A servo motor's rear bearing must stay fixed along the shaft, because an optical encoder behind it tolerates little movement. This part holds the bearing's outer ring in its seat.

Datum: the face of the outer ring, on the shaft's axis.
- Outer ring: 42 across, with a flat face from 35.4 to 41.2. The inner ring, up to 27 across, turns and must not be touched.
- The casting round the bearing lies 0.2 behind the ring's face. It has three 3.4 mm holes on a 56 mm circle, evenly spaced, and M3 screws come through them from the far side.
- Room in front of the ring: 78 mm across. Live parts begin 10.8 mm away; keep 3 mm from them.
- Pull on the ring: 196 N.
- 10,000 a year.

The screws arrive from behind, so the part must be its own nut. A flat plate with three tapped holes does that without loose nuts near the winding.

It is S355, 3 thick, which gives an M3 thread six turns. The 36 bore leaves a band 2.6 wide on the outer ring and stays 4.5 clear of the inner one. The body is 50 across. Three lobes, 10 wide, carry the screws, and reach 66 across in a room of 78.

Each lobe takes 65 N of the pull. With 7.4 mm from screw to ring that is 480 N mm, or 32 MPa in a 10 × 3 section. Because the plate bears on the ring and not on the casting, tightening bends the lobes; the screws' torque has to be set by test.

A compound die cuts bore and outline together. The holes are then drilled and tapped, and the plate is zinc-plated.

CAD program (CadQuery, mm):

```python
"""Bearing retainer."""

import math
import cadquery as cq

RETAINER_CIRCLE = 56
RETAINER_T, RETAINER_D, RETAINER_BORE, RETAINER_LOBE = 3, 50, 36, 10


def polar(radius, angle):
    return radius * math.cos(math.radians(angle)), radius * math.sin(math.radians(angle))


def circle_of(diameter, count, start):
    return [polar(diameter / 2, start + 360 / count * k) for k in range(count)]


RETAINER_SCREWS = circle_of(RETAINER_CIRCLE, 3, 0)


def retainer_outline():
    lobes = (
        cq.Workplane("XY")
        .polarArray(RETAINER_CIRCLE / 2 - RETAINER_LOBE / 2, 0, 360, 3)
        .slot2D(2 * RETAINER_LOBE, RETAINER_LOBE)
        .extrude(RETAINER_T)
    )
    return (
        cq.Workplane("XY")
        .circle(RETAINER_D / 2)
        .extrude(RETAINER_T)
        .union(lobes)
        .edges("|Z")
        .filter(lambda e: abs(math.hypot(e.Center().x, e.Center().y) - RETAINER_D / 2) < 0.01)
        .fillet(2)
    )


plate = (
    retainer_outline()
    .faces(">Z")
    .workplane(origin=(0, 0, 0))
    .hole(RETAINER_BORE)
    .faces(">Z")
    .workplane(origin=(0, 0, 0))
    .pushPoints(RETAINER_SCREWS)
    .hole(3)
)

result = plate
```
